This leg carries the left end of a hand-led measuring bridge along a fixed rail 64 mm wide, in a workshop. From the middle of the rail's top (x right, y back, z up), 60 mm air pads run on top at y −116 and 46. At y −111 and 41, 50 mm pads run on the right side at z −28, and on a 45° way facing down and left, centred at x −12, z −30. These last press with 295 N each; all side pads have M12 x 1 adjusters.

The beam rests at z 433 with 160 N, on M8 screws at x −36 and 14, y −22 and 6, and 6 mm dowels at x ±48, y −8. A scale reader faces the rail at y −62, z −130. End buffers act at x 56, z −144. Valves sit in front, pipes behind. Granite begins at x 85, the base at z −161. 300 a year.

The leg must surround the rail on three sides and stay stiff up to the beam, with air lines inside. That is a hollow shape with a tunnel, so it is sand cast in A356 round one core. Milling it from solid would remove most of the block.

The foot is 152 mm wide, which leaves 9 mm to the granite, and the tunnel is 82 mm wide at its ends, 9 mm clear of the rail on each side. Wedge-shaped bosses reach under the rail's lip to hold the slanted pads. Wells of 28 mm let a key reach their adjusters from the left. The wall behind each side pad is 10 mm thick for the M12 thread.

The column is 124 mm wide with 8 mm side walls, and an 18 mm deck takes the beam's screws and dowels. Windows front and back admit the valves and pipes, and also support the core. Two keels reach down to z −158 for the buffers.

The part in build123d (millimetres):

```python
"""Left leg."""

import functools
import math
from dataclasses import dataclass
from build123d import *

X, Y, Z = Vector(1, 0, 0), Vector(0, 1, 0), Vector(0, 0, 1)
SIDES = (-1, 1)
ROOT2 = math.sqrt(2)
Y_RANGE = (-76, 330)
DRAFT, STOCK, CAST_R = 1, 3, 5
FILM = 0.006
PAD_D = 50
RAM_PAD_D = 38
TOP_PAD_D = 60
TWIN = (60, 40)
TWIN_BALL = 12
PORT_Z = 5
GAP, SEAT, STUD_SEAT = 16, 26, 29
ADJUSTER_D = 12
ADJUSTER_PITCH = 1
TEE_BODY, BARB_L = 3, 8
WAY_W = 64
WAY_H = 164
WAY_WALL = 8
WAY_WEBS = (58, 106)
WAY_R = 3
RAIL_X = -314
RAIL_Y = 65
RAIL_Z = 80
RAIL_LIP = 10
SLANT_W = 56
CAP_SCREW_Y = 14
BEAM_Y = -8
BEAM_Z = 677
BEAM_BOLTS_LEFT = (-350, -300)
BEAM_BOLT_Y = 14
BEAM_DOWELS_LEFT = (-362, -266)
DOWEL = (6, 20)
SCALE_L = 450
SCALE_W = 10
SCALE_DEPTH = 2.8
Y_SCALE_Z = 34
SCALE_SCREWS = (230, 12.5)
READER = (36, 16, 23.5)
READER_PLATE_SCREW = 25
RAIL_TOP = RAIL_Z + WAY_H
LEG_H = BEAM_Z - RAIL_TOP
FOOT_HALF, FOOT_Y, FOOT_TOP, CHEEK_LEFT, CHEEK_RIGHT = 76, (-148, 78), 42, -110, -102
COLUMN_HALF, COLUMN_Y, NOSE_Z, NOSE_R, HEEL_Z = 62, (-41.5, 57.5), 95, 30, 62
PANEL_Y, BACK_Y, LEG_WALL, LEG_DECK, FRAME_T, THROAT_HALF = -38.5, 54.5, 8, 18, 10, 41
KEEL_X, KEEL_Z, KEEL_T, KEEL_Y, KEEL_BUFFER = 72, -158, 16, (-127, 69), (56, -144)
KEEL_ROOT_L, KEEL_ROOT_Z, THROAT_TOP = 37, (-118, -78), 30
Y_PADS = (-116, 46)
Y_INNER_Z = -28
PAD_BOSS = 40
PAD_WELL = 28
SLANT_WELL = 80
STUD_BOSS = (30, 34)
Y_READER = (RAIL_Y - sum(Y_RANGE) / 2, Y_SCALE_Z - WAY_H)
FOOT_PLATE_SCREWS = ((-59, 18), (59, 18), (-59, -101), (59, -92))
PANEL = (112, 100)
PANEL_Z = 379
PANEL_SCREWS = (44, 37)
SWITCH_Z = 365
LEG_COVER_Z = (200, 414)
LEG_WINDOW_HALF = 36
LEG_COVER_SCREWS = (45, (210, 305, 404))
Y_BUNDLE = (46, -15)
TRACK_X = 8
TRACK_Z = 638
BRACKET_SCREWS = (282, 312)
BRACKET_Z = 30
CLIP_BIG = 16
COARSE = {3: 0.5, 4: 0.7, 5: 0.8, 6: 1, 8: 1.25, 10: 1.5, 12: 1.75}


@dataclass
class Hole:
    """A drilled hole, from its mouth along a direction; a well is a counterbore or spot face that ends at the mouth."""
    at: Vector
    along: Vector
    d: float
    depth: float
    tap: float = 0
    pitch: float = 0
    tap_depth: float = 0
    sink: float = 0
    ream: bool = False
    well: tuple = ()


@dataclass
class Recess:
    """What a cutter clears from the side up: a box whose upright corners have a radius."""
    up: Vector
    x: tuple
    y: tuple
    z: tuple
    radius: float = 0


def drilled(d, depth, along, points, **more):
    return [Hole(Vector(p), along, d, depth, **more) for p in points]


def tapped(size, depth, along, points, pitch=None, through=False, **more):
    pitch = pitch or COARSE[size]
    thread = depth + 2 * pitch if through else depth
    drill = round(round((size - pitch) * 10 + 0.01) / 10, 1)
    return [Hole(Vector(p), along, drill, round(thread + 3 * pitch, 1), size, pitch, thread, **more) for p in points]


def dowel_seats(dowel, along, points):
    """A dowel is pressed into these by half its length."""
    return drilled(dowel[0] - 0.03, dowel[1] / 2 + 3, along, points, ream=True, sink=dowel[0] + 1)


def outline(on, points, radius=0):
    """A polygon on a plane; a third number at a corner is its own radius."""
    radii = [p[2] if len(p) > 2 else radius for p in points]
    with BuildSketch(on) as sketch:
        Polygon(*[p[:2] for p in points], align=None)
        for r in set(radii) - {0}:
            fillet([sketch.vertices().sort_by_distance((*p[:2], 0))[0] for p, own in zip(points, radii) if own == r], r)
    return sketch.sketch


def corners(u, v):
    return [(u[0], v[0]), (u[1], v[0]), (u[1], v[1]), (u[0], v[1])]


def about(half, middle=0):
    return middle - half, middle + half


def disc(on, d):
    with BuildSketch(on) as sketch:
        Circle(d / 2)
    return sketch.sketch


def level(z):
    return Plane.XY.offset(z)


def upright(y):
    return Plane.XZ.offset(-y)


def block(x, y, z, mode=Mode.ADD, radius=0):
    extrude(outline(level(z[0]), corners(x, y), radius), z[1] - z[0], dir=Z, mode=mode)


def rod(at, along, d, length, mode=Mode.ADD, taper=0):
    if taper:
        turn([(0, 0), (d / 2, 0), (d / 2 - length * math.tan(math.radians(taper)), length), (0, length)], mode, Plane(at, z_dir=along))
    else:
        extrude(disc(Plane(at, z_dir=along), d), length, mode=mode)


def turn(profile, mode=Mode.ADD, on=Plane.XY):
    """Revolves (radius, height) points about the normal of a plane."""
    revolve(outline(Plane(on.origin, x_dir=on.x_dir, z_dir=-on.y_dir), profile), Axis(on.origin, on.z_dir), mode=mode)


def bore(holes, point=0):
    tools = []
    for h in holes:
        r, wide = h.d / 2, (h.tap or h.d) / 2
        rim = [(0, -h.well[1]), (h.well[0] / 2, -h.well[1]), (h.well[0] / 2, 0)] if h.well else [(0, -1), (max(h.sink / 2, wide), -1)]
        mouth = [(h.sink / 2, 0), (wide, h.sink / 2 - wide)] if h.sink else [(wide, 0)] * bool(h.well)
        thread = [(wide, h.tap_depth), (r, h.tap_depth)] if h.tap else []
        with BuildPart() as tool:
            turn([*rim, *mouth, *thread, (r, h.depth), (0, h.depth + point * h.d)], on=Plane(h.at, z_dir=h.along))
        tools.append(tool.part)
    add(tools, mode=Mode.SUBTRACT)


def cut(recesses):
    for r in recesses:
        on, u, v, w = (Plane.YZ, r.y, r.z, r.x) if r.up.X else (Plane.ZX, r.z, r.x, r.y) if r.up.Y else (Plane.XY, r.x, r.y, r.z)
        extrude(outline(on.offset(w[0]), corners(u, v), r.radius), w[1] - w[0], dir=on.z_dir, mode=Mode.SUBTRACT)


def drafted(on, points, depth, radius=CAST_R, edge=0, both=True, angle=DRAFT):
    """A cast shape that narrows from the parting plane, with its far edges rounded."""
    halves = []
    for way in (on.z_dir * math.copysign(1, depth * side) for side in ((1, -1) if both else (1,))):
        with BuildPart() as half:
            extrude(outline(on, points, radius), abs(depth), dir=way)
            if angle:
                draft(half.faces().sort_by(Axis(on.origin, way))[1:-1], Plane(on.origin, z_dir=way), angle)
            if edge:
                fillet(half.faces().sort_by(Axis(on.origin, way))[-1].edges(), edge)
        halves.append(half.part)
    with BuildPart() as shape:
        add(halves)
    return shape.part


PAD_LENGTHS = {"Air pad": PAD_D, "Ram pad": RAM_PAD_D, "Top pad": TOP_PAD_D, "Twin pad": TWIN[0]}


@dataclass
class Bearing:
    """One air pad: its middle on the way, the way's normal, the side its barb is on, and what stands behind it."""
    at: Vector
    out: Vector
    port: Vector
    kind: str = "rigid"
    last: Vector = None  # the last pad of a chain has an elbow, which points this way
    pad: str = "Air pad"
    springs: str = "Disc springs"

    def place(self, height):
        return Plane(self.at + self.out * height, x_dir=self.port, z_dir=self.out).location

    def adjusters(self, height):
        """Places on the axis of each ball: a twin pad stands on two."""
        return [self.place(height) * Pos(0, y, 0) for y in (about(TWIN_BALL) if self.pad == "Twin pad" else (0,))]

    def barb(self, way):
        return self.at + self.out * (FILM + PORT_Z) + self.port * (PAD_LENGTHS[self.pad] / 2 + TEE_BODY) + way * BARB_L


def seats(bearings, wall, **more):
    """The tapped holes behind the pads."""
    holes = []
    for b in bearings:
        if b.kind == "stud":
            holes += tapped(ADJUSTER_D, 15, b.out, [b.at + b.out * STUD_SEAT], ADJUSTER_PITCH, **more)
        else:
            holes += tapped(ADJUSTER_D, wall, -b.out, [place.position for place in b.adjusters(SEAT)], ADJUSTER_PITCH, through=True, **more)
    return holes


SLANT, SLOPE = Vector(-1, 0, -1) / ROOT2, Vector(1, 0, -1) / ROOT2
Y_SIDE_PADS = [(y + port.Y * (TOP_PAD_D - PAD_D) / 2, port) for y, port in zip(Y_PADS, (Y, -Y))]
Y_TOP = [Bearing(Vector(0, y, 0), Z, port, "stud", last, "Top pad") for y, port, last in zip(Y_PADS, (Y, -Y), (X, None))]
Y_INNER = [Bearing(Vector(WAY_W / 2, y, Y_INNER_Z), X, port) for y, port in Y_SIDE_PADS]
Y_OUTER = [Bearing(Vector(-WAY_W / 2, y, -RAIL_LIP) + SLOPE * (SLANT_W / 2), SLANT, port, "sprung", springs="Heavy disc springs") for y, port in Y_SIDE_PADS]


def scale_recess(x, z):
    return Recess(Y, about(SCALE_L / 2 + 6, x), (WAY_W / 2 - SCALE_DEPTH, WAY_W / 2), about(SCALE_W / 2 + 1, z), 4.5)


def scale_screws(x, z):
    return tapped(3, WAY_WALL, -Y, [(x + i * SCALE_SCREWS[0], WAY_W / 2, z + j * SCALE_SCREWS[1]) for i in (-1, 0, 1) for j in SIDES], through=True)


def cap_screws(length):
    return [h for i in SIDES for h in tapped(4, 10, X * -i, [(i * length / 2, CAP_SCREW_Y, z) for z in WAY_WEBS])]


def way(section, cells, length, x, z):
    extrude(outline(Plane.YZ, section), length / 2, both=True)
    for cell in cells:
        extrude(outline(Plane.YZ, cell, WAY_R), length / 2, both=True, mode=Mode.SUBTRACT)
    cut([scale_recess(x, z)])
    bore(scale_screws(x, z) + cap_screws(length))


def reader_window(at, out, along, wall):
    half = along * (READER[0] / 2 + 1.5) + out.cross(along) * (READER[1] / 2 + 1.5)
    ends = [at + half + out * STOCK, at - half - out * (wall + 1)]
    return Recess(out, *[tuple(sorted(pair)) for pair in zip(*ends)], 4.5)


def reader_screws(at, out, along):
    return tapped(3, 6, -out, [at + along * (i * READER_PLATE_SCREW) for i in SIDES])


KEEL_SEAT = WAY_W / 2 + SEAT
Y_READER_AT = (Vector(KEEL_SEAT, *Y_READER), X, Y)
READER_KEEL = corners(about(36, Y_READER[0]), (Y_READER[1] - 20, CHEEK_RIGHT + 10))
LEFT_ENDS = [Recess(-Y, about(FOOT_HALF), (FOOT_Y[0] - STOCK, FOOT_Y[0]), (KEEL_Z, FOOT_TOP + 5)),
             Recess(Y, about(FOOT_HALF), (FOOT_Y[1], FOOT_Y[1] + STOCK), (KEEL_Z, FOOT_TOP + 5))]
LEFT_TOP = Recess(Z, about(COLUMN_HALF), COLUMN_Y, (LEG_H, LEG_H + STOCK))
PANEL_SEAT = Recess(-Y, about(COLUMN_HALF + 14), (COLUMN_Y[0], PANEL_Y), (PANEL_Z - PANEL[1] / 2 - 3, LEG_H + 16))
COVER_SEAT = Recess(Y, about(COLUMN_HALF + 14), (BACK_Y, COLUMN_Y[1]), (LEG_COVER_Z[0] - 3, LEG_H + 16))
READER_SEAT = Recess(X, (KEEL_SEAT, KEEL_SEAT + STOCK), about(46, Y_READER[0]), (Y_READER[1] - 32, Y_READER[1] + 15), 9)
Y_READER_WINDOW = reader_window(*Y_READER_AT, KEEL_SEAT - THROAT_HALF)
Y_INNER_HOLES = seats(Y_INNER, SEAT - GAP, well=(PAD_WELL, FOOT_HALF - KEEL_SEAT))
Y_OUTER_HOLES = seats(Y_OUTER, SEAT - GAP, well=(PAD_WELL, SLANT_WELL))
Y_STUD_HOLES = seats(Y_TOP, 0, well=(26, STOCK + 1))
FOOT_PLATE_HOLES = [tapped(4, FRAME_T + 1, along, [(x, y, z) for x, z in FOOT_PLATE_SCREWS], through=True) for y, along in zip(FOOT_Y, (Y, -Y))]
Y_BUFFER_HOLES = [h for y, along in zip(KEEL_Y, (Y, -Y)) for h in tapped(6, KEEL_T, along, [(KEEL_BUFFER[0], y, KEEL_BUFFER[1])], through=True, well=(24, STOCK + 1))]
PANEL_HOLES = tapped(4, LEG_WALL, Y, [(i * PANEL_SCREWS[0], PANEL_Y, PANEL_Z + j * PANEL_SCREWS[1]) for i in SIDES for j in SIDES], through=True)
LEG_COVER_HOLES = tapped(4, LEG_WALL, -Y, [(i * LEG_COVER_SCREWS[0], BACK_Y, z) for i in SIDES for z in LEG_COVER_SCREWS[1]], through=True)
LEFT_BRACKET_HOLES = tapped(4, 10, -Y, [(TRACK_X - u - RAIL_X, BACK_Y, TRACK_Z + BRACKET_Z - RAIL_TOP) for u in BRACKET_SCREWS])
LEFT_BEAM_HOLES = tapped(8, LEG_DECK + 2, -Z, [(x - RAIL_X, BEAM_Y + j * BEAM_BOLT_Y, LEG_H) for x in BEAM_BOLTS_LEFT for j in SIDES], through=True)
LEFT_DOWEL_HOLES = dowel_seats(DOWEL, -Z, [(x - RAIL_X, BEAM_Y, LEG_H) for x in BEAM_DOWELS_LEFT])
LEG_CLIP_X = FOOT_HALF - LEG_WALL / 2
LEG_CLIP_HOLE = tapped(4, 10, Z, [(LEG_CLIP_X, Y_BUNDLE[1] + CLIP_BIG / 2 + 7, CHEEK_RIGHT + 1.3)])


def keel(end, face, way):
    """A root in the cheek, and under it the leg that carries a buffer."""
    inner, (low, high) = end + way * (STOCK + KEEL_ROOT_L), KEEL_ROOT_Z
    rough, rear = face - way * STOCK, face + way * KEEL_T
    step = [(inner, low), (rear, low)] if inner != rear else []
    return [(end, high), (inner, high, 3), *step, (rear, KEEL_Z), (rough, KEEL_Z), (rough, low, 3), (end, low)]


def slant_boss(bearing):
    """A wedge that reaches from the outer cheek into the rail's vee."""
    upper, tip = (bearing.at + SLANT * GAP + SLOPE * reach for reach in (-PAD_WELL / 2 - 2, ADJUSTER_D))
    lower = tip - Z * ((PAD_BOSS / 2 - ADJUSTER_D) * ROOT2)
    root = lower + SLANT * ((FOOT_HALF + lower.X) * ROOT2)
    return outline(upright(bearing.at.Y), [(root.X, upper.Z + 1), *[(p.X, p.Z, CAST_R) for p in (upper, tip, lower)], (root.X, root.Z)])


@functools.cache
def left_leg_body():
    """The outside of the casting, drawn to both sides from its middle plane."""
    front, back = FOOT_Y[0] - STOCK, FOOT_Y[1] + STOCK
    column = [(front, 0, 0), (back, 0, 0), (back, FOOT_TOP - 1, 0), (COLUMN_Y[1], HEEL_Z, 15), (COLUMN_Y[1], LEG_H + STOCK, 0),
              (COLUMN_Y[0], LEG_H + STOCK, 0), (COLUMN_Y[0], NOSE_Z, NOSE_R), (front, FOOT_TOP - 1, 0)]
    with BuildPart() as leg:
        for side, cheek in ((-1, CHEEK_LEFT), (1, CHEEK_RIGHT)):
            add(drafted(Plane.YZ, corners((front, back), (cheek, FOOT_TOP + 1)), side * FOOT_HALF, 0, both=False))
        fillet([e for e in leg.edges().filter_by(Axis.Y).group_by(Axis.Z)[-2]], CAST_R)
        add(drafted(Plane.YZ, column, COLUMN_HALF, 0))
        for end, face, way in zip((front, back), KEEL_Y, (1, -1)):
            add(drafted(Plane.YZ, keel(end, face, way), KEEL_X, 0, both=False))
        add(drafted(Plane.YZ, READER_KEEL, KEEL_SEAT + STOCK, both=False))
        for b in Y_INNER:
            rod(b.at + b.out * (FOOT_HALF - WAY_W / 2), -b.out, PAD_WELL - 2 * STOCK + 1, FOOT_HALF - KEEL_SEAT - STOCK, Mode.SUBTRACT, 3)
    return leg.part


@functools.cache
def left_leg_core():
    """The tunnel, the hollow column and both windows, with their prints."""
    wall = LEG_WALL + 2.5
    column = [(FOOT_Y[0] + 20, 20), (COLUMN_Y[1] - wall, 20), (COLUMN_Y[1] - wall, LEG_H - LEG_DECK), (COLUMN_Y[0] + wall, LEG_H - LEG_DECK),
              (COLUMN_Y[0] + wall, NOSE_Z - 6, NOSE_R), (FOOT_Y[0] + 20, FOOT_TOP)]
    with BuildPart() as core:
        add(drafted(Plane.YZ, corners((FOOT_Y[0] + FRAME_T - 1, FOOT_Y[1] - FRAME_T + 1), (CHEEK_LEFT - 4, FOOT_TOP - LEG_WALL)), FOOT_HALF - LEG_WALL, 7, 4))
        add(drafted(Plane.YZ, column, COLUMN_HALF - LEG_WALL, 7, 4))
        for b in Y_INNER:
            rod(b.at + b.out * GAP, b.out, PAD_BOSS, FOOT_HALF, Mode.SUBTRACT, -DRAFT)
        for solid in (READER_KEEL, *[corners(sorted((y, y + way * KEEL_ROOT_L)), KEEL_ROOT_Z) for y, way in zip(FOOT_Y, (1, -1))]):
            add(drafted(Plane.YZ.offset(THROAT_HALF - 1), solid, FOOT_HALF, both=False, angle=0), mode=Mode.SUBTRACT)
        block((LEG_CLIP_X - 7, FOOT_HALF), about(7, LEG_CLIP_HOLE[0].at.Y), (CHEEK_RIGHT - 1, CHEEK_RIGHT + 18), Mode.SUBTRACT)
        add(drafted(Plane.YZ, corners((FOOT_Y[0] - 40, FOOT_Y[1] + 40), (KEEL_Z - 30, THROAT_TOP)), THROAT_HALF, 7))
        for b in Y_OUTER:
            extrude(slant_boss(b), PAD_BOSS / 2, both=True, mode=Mode.SUBTRACT)
        for b in Y_TOP:
            block(about(STUD_BOSS[0] / 2), about(STUD_BOSS[0] / 2, b.at.Y), (STUD_SEAT - STOCK, STUD_SEAT - STOCK + STUD_BOSS[1]), Mode.SUBTRACT, 8)
        add(drafted(Plane.YZ, corners((COLUMN_Y[0] - 40, 0), (SWITCH_Z - 17, PANEL_Z + 28)), LEG_WINDOW_HALF + 1, 7, 4))
        add(drafted(Plane.YZ, corners((20, COLUMN_Y[1] + 40), (LEG_COVER_Z[0] + 12, LEG_COVER_Z[1] - 10)), LEG_WINDOW_HALF, 7, 4))
    return core.part


with BuildPart() as leg:
    add(left_leg_body())
    add(left_leg_core(), mode=Mode.SUBTRACT)
    cut([*LEFT_ENDS, LEFT_TOP, PANEL_SEAT, COVER_SEAT, READER_SEAT, Y_READER_WINDOW])
    bore(Y_INNER_HOLES + Y_OUTER_HOLES + Y_STUD_HOLES + FOOT_PLATE_HOLES[0] + FOOT_PLATE_HOLES[1] + Y_BUFFER_HOLES + PANEL_HOLES
         + LEG_COVER_HOLES + LEFT_BRACKET_HOLES + LEFT_BEAM_HOLES + LEFT_DOWEL_HOLES + LEG_CLIP_HOLE + reader_screws(*Y_READER_AT))

result = leg.part
```
